After cleaning, laboratory staff drop a pipette's piston back into its shaft without seeing the seal at the bottom. This part holds the seal down and guides the piston in. All heights are from the flat floor on which it stands.

The shaft's bore is 11.4 mm at the floor. The seal's flange lies in the middle of the floor, 7.4 mm across and 0.8 mm high, and must be kept central and pressed down. A rubber O-ring, in a cone in the floor under the flange, pushes it up. The return spring stands on this part, 10.2 mm outside and 9.0 mm inside, with 4.4 to 6.8 N. It must stay centred.

The piston is 1.32 mm in diameter with a lead-in to 1.02 mm, and it slides through without touching. At the bottom of its stroke, the 3.6 mm stem of its cap comes down to 5.6 mm above the floor.

The part is removed before the shaft is steamed. Make 20,000 a year.

Three jobs meet here: seat the spring, hold the seal and catch the piston. One acetal moulding does them all.

The rim is 11.1 mm across, 0.15 mm clear of the shaft all round, so it drops in and tips out freely. It is 1.2 mm thick under the spring. A hub, 9.0 mm at its foot and 8.6 mm at the top, centres the spring from inside; the taper lets the coil slip on.

Underneath, a recess of 7.5 mm takes the seal's 7.4 mm flange. It is 0.8 mm deep, the same as the flange, so the retainer holds the seal down on its O-ring while its rim stands on the floor.

Inside the hub, a funnel narrows from 7.4 mm to a 1.5 mm hole, which steers a blind piston into the seal. The hole leaves 0.09 mm round a central piston. With a recess of 7.6 mm that would be 0.01 mm too little: the part could sit 0.1 mm off the seal's centre, so the hole could touch the piston and drag on it. The 7.5 mm recess cuts that play to 0.05 mm and keeps the hole 0.04 mm clear. At 3.8 mm high, the hub stays 1.8 mm below the piston cap's stem.

CAD program (CadQuery, mm):

```python
"""Seal retainer."""

import cadquery as cq

SEAL_R = 3.7
RETAINER_H = 1.2


def turned(*profile):
    """Revolves an outline of (radius, z) about Z."""
    return cq.Workplane("XZ").polyline(profile).close().revolve(360, (0, 0), (0, 1))


# its funnel leads the piston into the seal
retainer = turned(
    (0.75, 0.8),
    (SEAL_R + 0.05, 0.8),  # close on the flange, so that the hole stays clear of the piston
    (SEAL_R + 0.05, 0),
    (5.55, 0),
    (5.55, RETAINER_H),
    (4.5, RETAINER_H),
    (4.3, 3.8),
    (3.7, 3.8),
    (0.75, 1.4),
)

result = retainer
```
